The plastic front cover of a driverless truck is held at each lower rear corner by one M6 × 12 screw, which fitters undo whenever they open it. Something must stand on the steel floor plate there and take that screw. The screw's axis is level and 25 mm above the floor plate. The cover's wall is 3 mm thick, and a 3.2 mm sleeve in its hole bears on the part, so the part's face lies against the cover's inside. A foot knocking the cover can load the screw with 300 N. We need 600 a year, for dry indoor use.

This is a small upright plate, 36 wide and 40 high, welded by its square lower edge to the floor. I cut it by laser from 12 mm S235. The thickness is for the thread: after the sleeve, 8.8 mm of the screw is left, and all of it engages, so repeated opening doesn't wear out a few turns and no separate nut can get lost.

Strength is no issue. At the foot, 300 N × 25 mm on a section of 36 × 12 gives about 9 MPa. The hole is drilled and tapped M6 through, 15 mm below the top, and the two upper corners are rounded by 8 mm.

The part in build123d (millimetres):

```python
"""Cover lug, drawn lying flat: the origin is on the screw's axis, y points up, and the top of the floor plate is at y = -25."""

import math
from build123d import *

PLATE = 12  # frame plates
HEM = 172
COVER_SCREW = (-200, 197)


def outline(points):
    """A face through corners (x, y) or (x, y, radius)."""
    spots, turns = [Vector(p[0], p[1]) for p in points], []
    for k, here in enumerate(spots):
        radius = points[k][2] if len(points[k]) > 2 else 0
        back, on = (spots[k - 1] - here).normalized(), (spots[(k + 1) % len(spots)] - here).normalized()
        half = math.radians(back.get_angle(on)) / 2
        reach = radius / math.tan(half)
        turns.append((here + back * reach, here + (back + on).normalized() * (radius / math.sin(half) - radius) if radius else None, here + on * reach))
    edges = []
    for (start, middle, end), following in zip(turns, turns[1:] + turns[:1]):
        if middle is not None:
            edges.append(Edge.make_three_point_arc(start, middle, end))
        if (following[0] - end).length > 1e-6:
            edges.append(Edge.make_line(end, following[0]))
    face = Face(Wire(edges))
    return face if face.normal_at().Z > 0 else -face


def holes(points, diameter):
    with Locations(*points):
        Circle(diameter / 2, mode=Mode.SUBTRACT)


with BuildPart() as lug:
    with BuildSketch():
        add(outline([(-18, HEM - COVER_SCREW[1]), (18, HEM - COVER_SCREW[1]), (18, 15, 8), (-18, 15, 8)]))
        holes([(0, 0)], 6)
    extrude(amount=PLATE)

result = lug.part
```
